The rear wall of a soldering oven has a spare opening for a connection that some customers add later. Until then it needs a cover that keeps fingers and dust out.

- The opening is 56 mm wide and 44 high, in flat, coated 2 mm sheet.
- Two M4 nuts are fixed in the wall, level with the opening's middle and 40 mm to each side of it. The screws go in from outside.
- A gas coupling stands to the left; its near edge lies 74 mm left of the opening's middle.
- The cover may be taken off and refitted several times. It must not rust or shed paint when scratched.
- Someone may press on its middle with 50 N.
- The machine stands indoors, in a laboratory or clean workshop.
- Quantity: 30 a year, one on each machine.

Since the cover may be handled and scratched, I leave it bare, in stainless steel 304. There is no coat to chip, and a scratch doesn't rust. It is a flat piece cut by laser, outline and holes in one pass, which suits 30 a year.

The plate measures 104 x 78 mm. It laps the opening by 24 mm at each side and 17 mm above and below. Each screw then sits in the middle of its lap, 12 mm from the opening and 12 mm from the plate's edge. To the gas coupling 22 mm remain.

The screw holes are 4.5 mm, half a millimetre over the thread, so small errors in the nuts' places don't matter.

A thickness of 1.5 mm is enough. A push of 50 N midway between screws 80 mm apart bends the plate with 1 N m, or 34 MPa.

The model, in build123d:

```python
"""Blanking plate."""

from build123d import *

Z = Vector(0, 0, 1)
CUT = Mode.SUBTRACT
CLEAR = {3: 3.4, 4: 4.5, 5: 5.5, 6: 6.6, 8: 9, 10: 11, 20: 20.5}
BLANK_SIZE = (104, 78, 1.5)
BLANK_SCREWS = (-40, 40)


def seat(point, way, across=None):
    """A place whose z axis points along way."""
    return Plane(origin=point, x_dir=across, z_dir=way).location


def rods(starts, way, d, length, mode=Mode.ADD):
    with Locations(*[seat(start, way) for start in starts]):
        Cylinder(d / 2, length, align=(Align.CENTER, Align.CENTER, Align.MIN), mode=mode)


def holes(starts, way, d, depth):
    rods(starts, way, d, depth, CUT)


def pad(long, wide, radius, z0, z1, at=(0, 0), mode=Mode.ADD):
    with BuildSketch(Plane.XY.offset(z0)) as outline:
        with Locations(at):
            RectangleRounded(long, wide, radius)
    extrude(outline.sketch, amount=z1 - z0, dir=Z, mode=mode)


long, high, thick = BLANK_SIZE
with BuildPart() as plate:
    pad(long, high, 1.5, 0, thick)
    holes([(x, 0, 0) for x in BLANK_SCREWS], Z, CLEAR[4], thick)

result = plate.part
```
